The lower rear skin of a round robot, which backs onto its charging dock. Datum: drum axis at the floor; x rearward, z up.

- Spans 55 degrees each side of x, with 0.5 mm gaps to the next skirts.
- Shell above: radius 224, joint at z = 116; its tongue, radius 221 to 222.4, reaches down to z = 113.
- The shell's raised pad continues onto the skirt: 102 x 56 mm about z = 127, corners 15, radius 228.5, edges rounded 8.
- Charging strips, 81 x 11 mm, stand through at z = 116 and 138.
- Two sonar sleeves at y = ±15, z = 89: 18 mm holes, 22 mm rings seated flat at x = 222.4.
- Base plate: underside z = 105, radius 219, M4 threads at (204, ±58) and (160, ±140). The screws have shoulders 7 mm across, 2 mm long.
- Casters swing out to its radius below z = 60.
- Knocks, mop water; 600 a year.

Six hundred a year justify a mould, but a simple one, so every feature is laid out to draw along x in a two-plate tool without slides. The skin is 3 mm ABS. It ends at z = 71, 11 mm above the casters' swing.

Four tabs, about 2 mm thick, reach under the base plate. They run along x, not toward the centre, and taper by at least 0.55 degrees a side so that they release. Their 7.6 mm holes are drilled afterwards, as they lie across the pull. The screws' shoulders seat on the steel, so the plastic isn't squeezed.

At the top the wall is cut back to a 1.4 mm outer lip. The shell's tongue stands behind it with 0.2 mm play, which hides the joint.

The joint crosses the lower charging strip, so the skirt has the lower half of that opening, with 0.3 mm round the strip. Each sonar hole has a flat spot face, 22.4 mm wide, since a sleeve's ring wouldn't seal on the curve.

The part in build123d (millimetres):

```python
"""Rear skirt."""

import math
from functools import cache
from build123d import *

DRUM_R, DRUM_TOP, WALL = 224, 263, 3
SKIRT_Z, SKIRT_TOP, DIP_Z = 71, 116, 95
DIP_FOOT, DIP_SHOULDER, DIP_RADII = 62, 100, (60, 45)
SEAM_ANGLE, SEAM_GAP = 55, 0.5
PANEL_HALF = {"front": SEAM_ANGLE, "rear": SEAM_ANGLE, "side": 90 - SEAM_ANGLE}
LAP, LAP_PLAY = 3, 0.2  # each shell's tongue lies behind its skirt
TAB_W, TAB_T, TAB_END, TAB_HOLE, TAB_DRAFT = 16, 2, 9, 7.6, 0.55  # skirt tabs under the base plate
TAB_SCREWS = {"front": [(204, 58), (160, 140)], "rear": [(204, 58), (160, 140)], "side": [(188, 95)]}
FACET_Z, FACET_LEAN = 205, 10
DOCK_PANE, DOCK_PANE_Z, BEZEL_X = (37, 43, 8), 196, 225
PAD_SIZE, PAD_Z, PAD_RISE, PAD_EDGE_R = (102, 56, 15), 127, 4.5, 8
CONTACT_L = 81
CONTACT_W = 11
CONTACT_Z = (116, 138)
SONAR_X = 222.4
SONAR_Y = 15
SONAR_Z = 89
SONAR_RING_D = 22
SONAR_HOLE_D = 18
CASTER_H = 96
CASTER_TRAVEL = 6
STOP_T = 3
BASE_Z = CASTER_H + STOP_T + CASTER_TRAVEL
CONTACT_BACK = 220
UP = (Align.CENTER, Align.CENTER, Align.MIN)


def both_sides(points):
    return [(x, s * y) for x, y in points for s in (1, -1)]


FACET = Plane((DRUM_R, 0, FACET_Z), (0, 1, 0), (math.cos(math.radians(FACET_LEAN)), 0, math.sin(math.radians(FACET_LEAN))))


def contact_pad(inset):
    w, h, r = PAD_SIZE
    with BuildPart() as pad:
        with BuildSketch(Plane.YZ.offset(DRUM_R - 30)):
            with Locations((0, PAD_Z)):
                RectangleRounded(w - 2 * inset, h - 2 * inset, r - inset)
        extrude(amount=40)
        Cylinder(DRUM_R + PAD_RISE - inset, DRUM_TOP, align=UP, rotation=(0, 0, 180), mode=Mode.INTERSECT)
        fillet(pad.faces().sort_by(Axis.X)[-1].edges(), PAD_EDGE_R - inset)
    return pad.part


@cache
def drum(kind, inset=0):
    """The drum's skin as a solid, or what lies a given depth under it."""
    past = 40 if inset else 0
    with BuildPart() as skin:
        with Locations((0, 0, SKIRT_Z - past)):
            Cylinder(DRUM_R - inset, DRUM_TOP - SKIRT_Z + 2 * past, align=UP, rotation=(0, 0, 180))
        if kind == "front":
            split(bisect_by=FACET.offset(-inset), keep=Keep.BOTTOM)
        if not inset:
            fillet([e for f in skin.faces().filter_by(Plane.XY) for e in f.edges()], 1.2)
        if kind == "rear":
            add(contact_pad(inset))
            if not inset:
                w, h, r = DOCK_PANE
                with BuildSketch(Plane.YZ.offset(BEZEL_X)):
                    with Locations((0, DOCK_PANE_Z)):
                        RectangleRounded(w + 7, h + 7, r + 3)
                with BuildSketch(Plane.YZ.offset(BEZEL_X - 3)):
                    with Locations((0, DOCK_PANE_Z)):
                        RectangleRounded(w + 14, h + 14, r + 5)
                loft()
    return skin.part


def above_skirt(kind, drop):
    """All that lies above the skirt's upper edge, lowered by drop."""
    top, dip = SKIRT_TOP - drop, DIP_Z - drop
    edge = [(-DIP_SHOULDER, top), (-DIP_FOOT, dip), (DIP_FOOT, dip), (DIP_SHOULDER, top)] if kind == "side" else []
    with BuildPart() as room:
        with BuildSketch(Plane.YZ) as outline:
            Polygon((-250, top), *edge, (250, top), (250, 300), (-250, 300), align=None)
            if edge:
                for y, r in zip((DIP_FOOT, DIP_SHOULDER), DIP_RADII):
                    fillet([v for v in outline.vertices() if abs(abs(v.X) - y) < 0.01], r)
        extrude(amount=250)
    return room.part


def sector(kind):
    """The wedge between a panel's two seams."""
    half = math.radians(PANEL_HALF[kind])
    apex = SEAM_GAP / 2 / math.sin(half)
    with BuildPart() as wedge:
        with BuildSketch():
            Polygon((apex, 0), (apex + 250, -250 * math.tan(half)), (apex + 250, 250 * math.tan(half)), align=None)
        extrude(amount=300)
    return wedge.part


def skirt_tabs(kind):
    """Tabs that slide under the base plate."""
    with BuildPart() as tabs:
        for x, y in both_sides(TAB_SCREWS[kind]):
            for along, grow in ((-TAB_END, 0), (30, 0.7)):
                with BuildSketch(Plane.YZ.offset(x + along)):
                    with Locations((y, BASE_Z - (TAB_T + 0.08) / 2)):
                        Rectangle(TAB_W - 1 + 2 * grow, TAB_T - 0.08 + 2 * along * math.tan(math.radians(TAB_DRAFT)))
            loft()
        Cylinder(DRUM_R - WALL + 1, DRUM_TOP, align=UP, mode=Mode.INTERSECT)
    return tabs.part


def skirt(kind, drilled):
    """Its tabs are drilled after moulding, so that each is shut round its screw's shoulder."""
    with BuildPart() as panel:
        add(drum(kind))
        add(above_skirt(kind, 0), mode=Mode.SUBTRACT)
        with BuildPart(mode=Mode.SUBTRACT):
            add(drum(kind, (WALL - LAP_PLAY) / 2))
            add(above_skirt(kind, LAP + LAP_PLAY), mode=Mode.INTERSECT)
        add(drum(kind, WALL), mode=Mode.SUBTRACT)
        add(skirt_tabs(kind))
        if drilled:
            extrude(Plane.XY.offset(BASE_Z - TAB_T / 2) * circles((TAB_HOLE, both_sides(TAB_SCREWS[kind]))), TAB_T, both=True, mode=Mode.SUBTRACT)
        add(sector(kind), mode=Mode.INTERSECT)
    return panel.part


def contact_openings():
    with BuildPart() as openings:
        with BuildSketch(Plane.YZ.offset(CONTACT_BACK - 2)):
            with Locations([(0, z) for z in CONTACT_Z]):
                SlotOverall(CONTACT_L + 0.6, CONTACT_W + 0.6)
        extrude(amount=14, taper=-1)
    return openings.part


def circles(*sets):
    """A sketch of holes, from (diameter, places) pairs."""
    with BuildSketch() as holes:
        for d, places in sets:
            with Locations([tuple(p[:2]) for p in places]):
                Circle(d / 2)
    return holes.sketch


drilled = True

with BuildPart() as panel:
    add(skirt("rear", drilled))
    add(contact_openings(), mode=Mode.SUBTRACT)
    # Each sonar sleeve's ring lies on a flat spot face.
    for d, x in ((SONAR_HOLE_D, SONAR_X - 5), (SONAR_RING_D + 0.4, SONAR_X)):
        with BuildSketch(Plane.YZ.offset(x)):
            with Locations((-SONAR_Y, SONAR_Z), (SONAR_Y, SONAR_Z)):
                Circle(d / 2)
        extrude(amount=8, mode=Mode.SUBTRACT)

result = panel.part
```
